A 13 kg drone lands on four thin legs that lean 39° from upright, and the only springing is to be at the ground. Each leg ends in a printed saddle, 50 mm long, hollowed to a 21 mm radius about a level axis. Two M3 screws, 36 mm apart, come down through the saddle into a tapped metal strip of 46 × 8 × 4 mm, which has to sit inside whatever touches the ground. A 3 g landing puts 96 N on one leg. It stands on tarmac, wet grass and van roofs, in sun and frost. We need 240 a year.

The piece has to be soft, stand weather and hold a metal strip inside. A length of thick silicone tube does all three, and it only needs sawing and two holes.

The outside is 42 mm, to fill the saddle. The bore is 26 mm, so the strip slides in and the wall is 8 mm. For silicone of about 2.5 MPa, the thin-ring formula gives roughly 13 mm of squash at 96 N, and about 17 mm is free below the strip. The wall is thick for that formula, so I want a press test.

A round tube also meets the ground the same way however far the leg leans. It is 52 mm long, 1 mm past the saddle at each end. Two 3.4 mm holes let the screws through the upper wall, which is clamped between saddle and strip.

The model, in CadQuery:

```python
"""Foot."""

import cadquery as cq


def pair(x, y=0):
    return [(x, y), (-x, y)]


CLEAR = {2: 2.4, 2.5: 2.9, 3: 3.4, 4: 4.5}
FOOT_D, FOOT_BORE, FOOT_L = 42, 26, 52
FOOT_SCREWS = pair(18)

foot = (
    cq.Workplane("YZ")
    .circle(FOOT_D / 2)
    .circle(FOOT_BORE / 2)
    .extrude(FOOT_L / 2, both=True)
)
screws = (
    cq.Workplane("XY")
    .pushPoints(FOOT_SCREWS)
    .circle(CLEAR[3] / 2)
    .extrude(FOOT_D)
)

result = foot.cut(screws)
```
